A slider's fixed toothed belt is held at each end by a piece that also sets its tension. Design that piece. Datum: middle of the bracket's top face, x along the belt, y from the rail's middle, z up.

- Belt: HTD 5M, z 1 to 10, tooth centres at y -41.9, teeth toward +y. At least six teeth must bear.
- On the belt's toothless side, toward -y, stands a post, face at y -42.7, 34 high, with an M3 thread at z 19 for locking. The belt's back lies in a rebate in that face, 1.4 deep, z 0.8 to 10.4, under a sloping roof that ends at z 11.8.
- A cage 11 high faces the piece at y -37.2. Its slot, 13.4 wide, reaches back to y -28.3.
- An M4 tension screw lies along x at y -33, z 5.5, and turns in the cage.
- Adjustment: 2.5 mm each way.
- Pull: 100 N always, 235 N with the drive stalled, 400 N for a moment in a collision.
- 200 a year, used outdoors in dry weather.

The pull enters at the belt teeth and leaves at a screw 9 mm further back, so teeth and screw seat belong in one solid piece. I print it in PETG, solid and upright: every layer up to 11 mm then contains the whole row of teeth and the lug, and the pull never tries to part the layers.

The foot is 30 long, six pitches, so each tooth takes 400 / 6 = 67 N at worst. Its grooves have a radius of 1.6 for belt teeth of 1.5. The foot's back lies 0.3 from the cage, which keeps the teeth in mesh.

A lug 8 long and 11 high holds a brass M4 insert. At its root the bending stress is 400 × 4.5 / (11 × 8² / 6) = 15 MPa. The screw pulls the insert toward the hole's open end, so only its knurl holds it: 400 / (π × 5 × 8) = 3 MPa of shear, to be tested.

A stem 16 wide rises to 36, above the belt, with a slot for the M3 screw. The slot is 5 mm longer than it is wide, which gives the adjustment.

The part in OpenSCAD (millimetres):

```openscad
// Belt clamp. A comb that the tension screw draws along the post, and the clamp screw then locks; y counts from the rail's middle.

$fn = 96;

CLEAR = 3.4;  // clearance hole for an M3 screw
RAIL_Z = 30;
BELT_PITCH = 5;
BELT_W = 9;
BELT_Y = -43;
BELT_Z = 31;
BELT_LAND = 0.57;
TOOTH_AT = 1.14;
GROOVE_R = 1.6;
INSERT_L = 8;
CLAMP_W = 16;  // the comb's stem
CLAMP_H = 36;
CLAMP_BACK = -37.5;
CLAMP_TEETH = 6;  // belt teeth that bear on the comb's foot, behind the post
CLAMP_FOOT_H = 11;
CLAMP_L = CLAMP_TEETH * BELT_PITCH;
BELT_SQUEEZE = 0.3;
CLAMP_SCREW_Z = 19;
CLAMP_FACE = BELT_Y + BELT_LAND - BELT_SQUEEZE;
TAKE_UP = 2.5;  // each comb slides so far each way: together they take up 10 mm, a tooth's step and the belt's stretch
TENSION_Y = -33;  // the tension screw lies level with the belt
TENSION_Z = BELT_Z - RAIL_Z + BELT_W / 2;
LUG_BACK = -28.6;
eps = 0.01;

module block(length, back, height) {
    translate([-length / 2, CLAMP_FACE, 0])
        cube([length, back - CLAMP_FACE, height]);
}

// slot along x, centred, with its length taken between the arcs' centres
module slot(length, width) {
    hull()
        for (side = [-1, 1])
            translate([side * length / 2, 0])
                circle(d = width);
}

difference() {
    // stem, foot and lug
    union() {
        block(CLAMP_W, CLAMP_BACK, CLAMP_H);
        block(CLAMP_L, CLAMP_BACK, CLAMP_FOOT_H);
        block(INSERT_L, LUG_BACK, CLAMP_FOOT_H);
    }

    // belt grooves
    for (i = [0 : CLAMP_TEETH])
        translate([i * BELT_PITCH - CLAMP_L / 2, BELT_Y + TOOTH_AT - BELT_PITCH / 2, -eps])
            linear_extrude(CLAMP_H + 2 * eps)
                rotate(90)
                    slot(BELT_PITCH, 2 * GROOVE_R);

    // slot for the clamp screw
    translate([0, CLAMP_BACK + eps, CLAMP_SCREW_Z])
        rotate([90, 0, 0])
            linear_extrude(CLAMP_BACK - CLAMP_FACE + 2 * eps)
                slot(2 * TAKE_UP, CLEAR);

    // seat of the M4 insert
    translate([0, TENSION_Y, TENSION_Z])
        rotate([0, 90, 0])
            cylinder(h = INSERT_L + 2 * eps, r = 5 / 2, center = true);
}
```
